Front half of the body of a small indoor tracked robot. One a year. Millimetres: x from the centre plane, y to the rear, z up from the floor.

- Glued at y -10 to the rear half, a tub 120 wide outside with 2.5 walls.
- Drive shafts, 8 thick, leave both sides at y -152, z 44.5. The gearboxes come in from above with shafts fitted, and are screwed from below at x ±13, y -148 and -124.
- Outside, a bearing housing for each shaft, 50 across, is screwed to the wall at y -166.7 and -137.3, z 53, and at y -152, z 27.5.
- Each side's suspension arms, 9 wide, turn on 4 mm pins at y -94.3, -62.3 and -30.3, z 33.1. At rest they point forward and 10° down; they stop 9° below and 13° above that.
- Their springs, 5 outside, push up with up to 4.4 N at x ±62.8, z 51, y -112, -80, -48 and -16. The last belongs to an arm on the rear half.
- A platform lies at z 74 (screws x ±53, y -163 and -104), a circuit board at z 33 (x -40 and 18, y -69 and -15). A servo controller, 22 x 30, is taped down at z 28, centred on x 34.5, y -46.
- Tracks run outside x ±66; cover most of their top run. Ground clearance: 15.

Pivots, spring seats and screw points crowd both walls, and only one hull a year is needed. Printed ABS carries them all in one piece and glues well to the rear half.

- **Walls** are 2.5 mm. Round each arm pin the wall grows inward to a socket 11 mm deep with a 4.2 mm bore, so that the pin tilts little.
- **A ledge** along each side takes the springs, with a pip to centre each one. Ribs below it end in the arms' upper stops; pads on the wall form the lower ones.
- **Shaft slots** are 9 mm wide and open at the top, since the gearboxes arrive with their shafts.
- **Bosses** of 7 mm with 2.3 mm pilots take tapping screws for bearing housings, platform and board.
- **The joint** has an inner lap that reaches 10 mm into the rear half, with a 0.2 mm gap for glue.
- **Guards** reach x ±100 over the tracks.

Tow lugs and rivets are decoration. The cheeks round the drive shafts reach 4 mm below the floor, so a hull printed upright stands on them: floor, nose, tow lugs, guards, ledges, upper stops, the joint's lap, platform bosses and the bearing housings' upper bosses print on support.

The model, in build123d:

```python
"""Hull front. The whole hull is modelled, then cut at y -10: tail, bay, hatch and decks, and all that the comments say of them, belong to the rear half."""

import functools
import math
from build123d import *

SIDES = (1, -1)
UP = (Align.CENTER, Align.CENTER, Align.MIN)
DOWN = (Align.CENTER, Align.CENTER, Align.MAX)
CLEAR = {2: 2.2, 2.5: 2.9, 3: 3.4}  # clearance holes
PILOT = 2.3  # for 2.9 mm tapping screws


def frame(y, z, angle=0, x=0):
    """A place in the side view: its X points `angle` up from the rear, its Z to the robot's left."""
    return Location(Plane((x, y, z), (0, *polar(1, angle)), (1, 0, 0)))


def polar(radius, angle, centre=(0, 0)):
    return centre[0] + radius * math.cos(math.radians(angle)), centre[1] + radius * math.sin(math.radians(angle))


def slab(xs, ys, zs, mode=Mode.ADD):
    """A box from and to the given coordinates, in the part being built."""
    with Locations((sum(xs) / 2, sum(ys) / 2, sum(zs) / 2)):
        Box(abs(xs[1] - xs[0]), abs(ys[1] - ys[0]), abs(zs[1] - zs[0]), mode=mode)


def lead_ins(places, diameter, size=0.3):
    """Chamfers the mouths of holes in the part being built. Z of each place points out of its hole."""
    with Locations(places):
        Cone(diameter / 2 - 0.1, diameter / 2 + size, size + 0.1, align=DOWN, mode=Mode.SUBTRACT)


WALL = 2.5
HULL_X, FLOOR_Z, GUARD_X, GUARD_T = 60, 23, 100, 2
INNER_X, INNER_Z = HULL_X - WALL, FLOOR_Z + WALL
NOSE, NOSE_BLEND = [(-182, 74), (-170, 35), (-158, FLOOR_Z)], 6
TAIL = [(166, FLOOR_Z), (174, 67)]
GUARD = [(155, 67), (-14, 67), (-135, 77)]
BROW = (-155, 77)
CHEEK_T, LOBE_R, BULGE_R, BULGE_W = 5, 25.5, 21.3, 8
CHEEK_RIVET, CHEEK_DIMPLE, RIVET_D = polar(23.3, 208), (-171, 68), 3  # the rivet from the sprocket's axis
TOW_LUG = [(-186, 73.5), (-186, 50), (-165, 48), (-165, 75.8)]
TOW_EYE, TOW_EYE_D = (-180.5, 54), 3.5
SPLIT_Y, LAP, GLUE_GAP = -10, 10, 0.2  # the tub is longer than the printer's room
GUARD_BOSS = (90, 130)
BOSS_D = 7
BAY_X, BAY_Y, BAY_Z = 25, (10, 140), 48
HATCH_T, HATCH_SLIDE, HATCH_SCREW_Y, HATCH_PLAY = 2, 3, 16, 0.5
BAY_PORT, BAY_PORT_SIZE = (14, 38), (17, 12)  # (x, z) of the hole that the regulator's plug passes
SPROCKET = (-152, 44.5)
SPROCKET_TEETH = 20
LINKS = 96
LINK_PITCH = 8
PITCH_R = LINK_PITCH / 2 / math.sin(math.pi / SPROCKET_TEETH)
KNUCKLE_R = 2
WHEEL_R = 25
WHEEL_Z = 30
STATIONS = [-112 + 32 * k for k in range(8)]
PLAIN_BORE = 4.2
IDLER_Z = 37
IDLER_R = 21
IDLER_TRAVEL = 5  # takes up more than a link's length of track
IDLER_SLOT = 10.4
TENSION_X, TENSION_BOSS_D, TENSION_BOSS_Y = 47, 12, (164, 171)  # two screws through the tail draw the axle back, and nuts lock them
ARM_L, ARM_R, ARM_T, ARM_X, ARM_DROOP = 18, 4.5, 5, 60.3, 10
ARM_TRAVEL = (-9, 13)  # from where the robot's weight sets it; a wheel lifts the top run, which must stay clear of the guard
SOCKET_X = 49
LEDGE_Z = 51
PIP = (3.2, 2.5)
ARM_EYE = polar(ARM_L, 180 + ARM_DROOP)
PIVOTS = [(y - ARM_EYE[0], WHEEL_Z - ARM_EYE[1]) for y in STATIONS]
ARM_DROPPED, ARM_RAISED = (180 + ARM_DROOP - turn for turn in ARM_TRAVEL)
REBOUND_FACES = [[polar(ARM_R, ARM_DROPPED + 90, polar(along, ARM_DROPPED, pivot)) for along in (3, 11)] for pivot in PIVOTS]
BUMP_PEGS = [polar(ARM_R + 2, ARM_RAISED - 90, polar(8, ARM_RAISED, pivot)) for pivot in PIVOTS]
SPRING_X = ARM_X + ARM_T / 2
SHAFT_SLOT = 9
HOUSING_SCREWS = [polar(17, angle) for angle in (30, 150, 270)]


def track_pins(idler_y):
    """The pins of one track, a pitch apart, round sprocket, end wheels and idler and along the sag of the top run."""
    ride = WHEEL_R + KNUCKLE_R
    guides = [(*SPROCKET, PITCH_R), (STATIONS[0], WHEEL_Z, ride), (STATIONS[-1], WHEEL_Z, ride),
              (idler_y, IDLER_Z, math.hypot(IDLER_R + KNUCKLE_R, LINK_PITCH / 2)),
              (100, WHEEL_Z + ride + 300, -300), (-20, WHEEL_Z + ride + 500, -500)]
    headings = [math.atan2(z1 - z0, y1 - y0) - math.asin((r1 - r0) / math.hypot(y1 - y0, z1 - z0))
                for (y0, z0, r0), (y1, z1, r1) in zip(guides, guides[1:] + guides[:1])]
    line = []
    for k, (y, z, r) in enumerate(guides):
        turn = (headings[k] - headings[k - 1] + 1) % math.tau - 1
        line += [Vector(y + r * math.sin(a), z - r * math.cos(a)) for a in (headings[k - 1] + turn * i / 60 for i in range(61))]
    line = line[30:] + line
    pins = [line[0]]
    for a, b in zip(line, line[1:]):
        while len(pins) <= LINKS and (b - pins[-1]).length >= LINK_PITCH:
            ahead, off = (b - a).normalized(), a - pins[-1]
            pins.append(a + ahead * (math.sqrt(off.dot(ahead) ** 2 - off.dot(off) + LINK_PITCH**2) - off.dot(ahead)))
    return pins


def tensioned_idler(y=153):
    """The idler stands in its slot where the track closes."""
    for _ in range(5):
        pins = track_pins(y)
        y += (pins[-1] - pins[0]).dot(pins[1] - pins[0]) / LINK_PITCH / 2
    return round(y, 2)


IDLER = (tensioned_idler(), IDLER_Z)
FOOT_SCREW_X = 13
FOOT_SCREW_Y = (-148, -124)
PLATFORM_Z = 74
PLATFORM_SCREWS = [(side * 53, y) for side in SIDES for y in (-163, -104)]
TUBE = 20
POST_FOOT = (71, BAY_Z)
FOOT_SCREWS = (-21, 21)
FOOT_SCREW_OUT = 9
DECK_Z = 63.5
DECK_SCREWS = [(side * 53, y) for side in SIDES for y in (22, 68, 88, 140)]
ANCHOR = (66, 123, 80)
BOARD, BOARD_AT, BOARD_INSET = (66, 62, 1.6), (-11, -42, 33), 4
BOARD_HOLES = [(x * (BOARD[0] / 2 - BOARD_INSET), y * (BOARD[1] / 2 - BOARD_INSET)) for x in SIDES for y in SIDES]
CONTROLLER = (22, 30, 1.6)
CONTROLLER_AT = (34.5, -46, 28)


def nose_creases(section):
    return section.vertices().filter_by(lambda v: min(math.dist((v.X, v.Y), at) for at in NOSE[1:]) < 0.1)


def tub_section(inset):
    """The tub in the side view, `inset` inside its skin, open far above."""
    nose_up, tail_up = (Vector(a) + (Vector(a) - Vector(b)) for a, b in ((NOSE[0], NOSE[1]), (TAIL[1], TAIL[0])))
    with BuildSketch(Plane.YZ) as section:
        Polygon(nose_up, *NOSE[1:], TAIL[0], tail_up, align=None)
        fillet(nose_creases(section), NOSE_BLEND)
        if inset:
            offset(amount=-inset, kind=Kind.INTERSECTION)
    return section.sketch


def on_tail(side, y):
    """On the axis of a tension screw, with Z pointing rearward."""
    return Location((side * TENSION_X, y, IDLER_Z), (-90, 0, 0))


@functools.cache
def whole_hull():
    with BuildPart() as hull:
        # The left half: tub, cheek with its tow lug, and track guard
        with BuildSketch(Plane.YZ) as side_view:
            Polygon(*NOSE, *TAIL, *GUARD[1:], BROW, align=None)
            fillet(nose_creases(side_view), NOSE_BLEND)
        extrude(amount=HULL_X)
        with BuildSketch(Plane.YZ.offset(HULL_X - CHEEK_T)):
            Polygon(*TOW_LUG, align=None)
            with Locations(SPROCKET):
                Circle(LOBE_R)
            with Locations(TOW_EYE):
                Circle(TOW_EYE_D / 2, mode=Mode.SUBTRACT)
        extrude(amount=CHEEK_T)
        with Locations(frame(*SPROCKET, x=HULL_X - CHEEK_T)):
            Cylinder(BULGE_R, BULGE_W, align=DOWN)
            with Locations(CHEEK_RIVET):
                Cylinder(RIVET_D / 2, 1.2, align=DOWN)
        with Locations(frame(*CHEEK_DIMPLE, x=HULL_X)):
            Cylinder(RIVET_D / 2, 1, align=DOWN, mode=Mode.SUBTRACT)
        extrude(tub_section(WALL), amount=INNER_X, both=True, mode=Mode.SUBTRACT)
        with BuildSketch(Plane.YZ.offset(HULL_X)):
            Polygon(*GUARD, *[(y, z - GUARD_T) for y, z in GUARD[::-1]], align=None)
        extrude(amount=GUARD_X - HULL_X, dir=(1, 0, 0))
        with Locations((*GUARD_BOSS, GUARD[0][1])):
            Cylinder(3, 7, align=UP)
            Cylinder(PILOT / 2, 7, align=UP, mode=Mode.SUBTRACT)
        with Locations((*ANCHOR[:2], GUARD[0][1])):
            Cylinder(2.6, GUARD_T, align=DOWN, mode=Mode.SUBTRACT)
        # Rebound stops, spring ledge with its pips, ribs that end in the bump stops, and the swing arms' sockets
        with BuildSketch(Plane.YZ.offset(HULL_X)):
            for high, low in REBOUND_FACES:
                Polygon(high, low, (low[0], FLOOR_Z), (high[0], FLOOR_Z), align=None)
        extrude(amount=ARM_T, dir=(1, 0, 0))
        slab((HULL_X, ARM_X + ARM_T), (STATIONS[0] - 5, STATIONS[-1] + 13), (LEDGE_Z, LEDGE_Z + WALL))
        with Locations([(SPRING_X, y, LEDGE_Z) for y in STATIONS]):
            Cylinder(PIP[0] / 2, PIP[1], align=DOWN)
        with Locations([frame(*at, x=HULL_X) for at in BUMP_PEGS]):
            Cylinder(2, ARM_T, align=UP)
            Box(4, LEDGE_Z - BUMP_PEGS[0][1], ARM_T, align=(Align.CENTER, Align.MIN, Align.MIN))
        with BuildSketch(Plane.YZ.offset(SOCKET_X)):
            with Locations(PIVOTS):
                Circle(ARM_R)
                Rectangle(WALL, PIVOTS[0][1] - INNER_Z + 1, align=(Align.CENTER, Align.MAX))
        extrude(amount=INNER_X - SOCKET_X)
        with Locations(on_tail(1, TENSION_BOSS_Y[0])):
            Cylinder(TENSION_BOSS_D / 2, TENSION_BOSS_Y[1] - TENSION_BOSS_Y[0], align=UP)
            Cylinder(CLEAR[3] / 2, TENSION_BOSS_Y[1] - TENSION_BOSS_Y[0], align=UP, mode=Mode.SUBTRACT)
        # The tail is cut down, so that the battery and the rear deck slide out under the stays
        slab((0, INNER_X), (TAIL[0][0], TAIL[1][0]), (DECK_Z - 2, TAIL[1][1]), Mode.SUBTRACT)
        # Bosses for the final drive housing, the platform and the decks
        housing = [frame(*SPROCKET, x=HULL_X) * Pos(*at) for at in HOUSING_SCREWS]
        with Locations(housing):
            Cylinder(BOSS_D / 2, 9, align=DOWN)
        for screws, top in ((PLATFORM_SCREWS, PLATFORM_Z), (DECK_SCREWS, DECK_Z)):
            for x, y in screws[:len(screws) // 2]:
                slab((x - BOSS_D / 2, INNER_X), (y - BOSS_D / 2, y + BOSS_D / 2), (top - 11, top))
                with Locations((x, y, top)):
                    Cylinder(PILOT / 2, 11, align=DOWN, mode=Mode.SUBTRACT)
        with Locations(housing):
            Cylinder(PILOT / 2, 9, align=DOWN, mode=Mode.SUBTRACT)
        with BuildSketch(Plane.YZ.offset(SOCKET_X)):
            with Locations(PIVOTS):
                Circle(PLAIN_BORE / 2)
            with Locations(IDLER):
                SlotCenterToCenter(IDLER_TRAVEL, IDLER_SLOT)
            with Locations((SPROCKET[0], SPROCKET[1] + 20)):
                SlotCenterToCenter(40, SHAFT_SLOT, rotation=90)
        extrude(amount=HULL_X - SOCKET_X, mode=Mode.SUBTRACT)
        lead_ins([frame(*at, x=HULL_X) for at in PIVOTS], PLAIN_BORE)
        with Locations([(FOOT_SCREW_X, y, FLOOR_Z) for y in FOOT_SCREW_Y]):
            Cylinder(CLEAR[3] / 2, WALL, align=UP, mode=Mode.SUBTRACT)
        mirror(about=Plane.YZ)
        # The bay, with the rebate, screw boss and tongue slot of its hatch
        slab((-BAY_X - WALL, BAY_X + WALL), (BAY_Y[0] - 2 * WALL, BAY_Y[1] + WALL), (INNER_Z, BAY_Z))
        slab((-BAY_X - 2 * WALL, BAY_X + 2 * WALL), (BAY_Y[0] - 2 * WALL, BAY_Y[1] + 2 * WALL), (INNER_Z, INNER_Z + WALL / 2))
        slab((-BAY_X, BAY_X), BAY_Y, (FLOOR_Z, BAY_Z - WALL), Mode.SUBTRACT)
        slab((-BOSS_D / 2, BOSS_D / 2), (BAY_Y[0], HATCH_SCREW_Y + BOSS_D / 2), (FLOOR_Z, FLOOR_Z + 12))
        lip = 1 + HATCH_PLAY
        slab((-BAY_X - lip, BAY_X + lip), (BAY_Y[0] + 1 - HATCH_SLIDE, BAY_Y[1] + lip), (FLOOR_Z, FLOOR_Z + HATCH_T), Mode.SUBTRACT)
        slab((-8 - HATCH_PLAY, 8 + HATCH_PLAY), (BAY_Y[1], BAY_Y[1] + 2 * WALL), (FLOOR_Z + HATCH_T, FLOOR_Z + 2 * HATCH_T + HATCH_PLAY), Mode.SUBTRACT)
        with Locations((0, HATCH_SCREW_Y, FLOOR_Z)):
            Cylinder(PILOT / 2, 12, align=UP, mode=Mode.SUBTRACT)
        with BuildSketch(Plane.XZ.offset(-BAY_Y[0])):
            with Locations(BAY_PORT):
                RectangleRounded(*BAY_PORT_SIZE, 2)
        extrude(amount=2 * WALL, mode=Mode.SUBTRACT)
        with Locations([(side * (TUBE / 2 + FOOT_SCREW_OUT), POST_FOOT[0] + y, BAY_Z) for side in SIDES for y in FOOT_SCREWS]):
            Cylinder(CLEAR[3] / 2, WALL, align=DOWN, mode=Mode.SUBTRACT)
        # Bosses for the power board, and a pad for the servo controller
        with Locations([Pos(*BOARD_AT) * Pos(*at) for at in BOARD_HOLES]):
            Cylinder(BOSS_D / 2, BOARD_AT[2] - INNER_Z, align=DOWN)
        with Locations(CONTROLLER_AT):
            Box(CONTROLLER[0] - 4, CONTROLLER[1] - 4, CONTROLLER_AT[2] - INNER_Z, align=DOWN)
    return hull.part


with BuildPart() as front:
    add(whole_hull())
    split(bisect_by=Plane.XZ.offset(-SPLIT_Y), keep=Keep.TOP)
    # The lap that is glued inside the rear half
    for reach, gap in ((-LAP, 0), (LAP, GLUE_GAP)):
        for side in SIDES:
            slab((side * (INNER_X - gap), side * (INNER_X - 2)), (SPLIT_Y, SPLIT_Y + reach), (42, GUARD[0][1]))
        slab((-SOCKET_X + 5, SOCKET_X - 5), (SPLIT_Y, SPLIT_Y + reach), (INNER_Z + gap, INNER_Z + 2))
    with Locations([Pos(*BOARD_AT) * Pos(*at) for at in BOARD_HOLES]):
        Cylinder(PILOT / 2, BOARD_AT[2] - INNER_Z + 1, align=DOWN, mode=Mode.SUBTRACT)

result = front.part
```
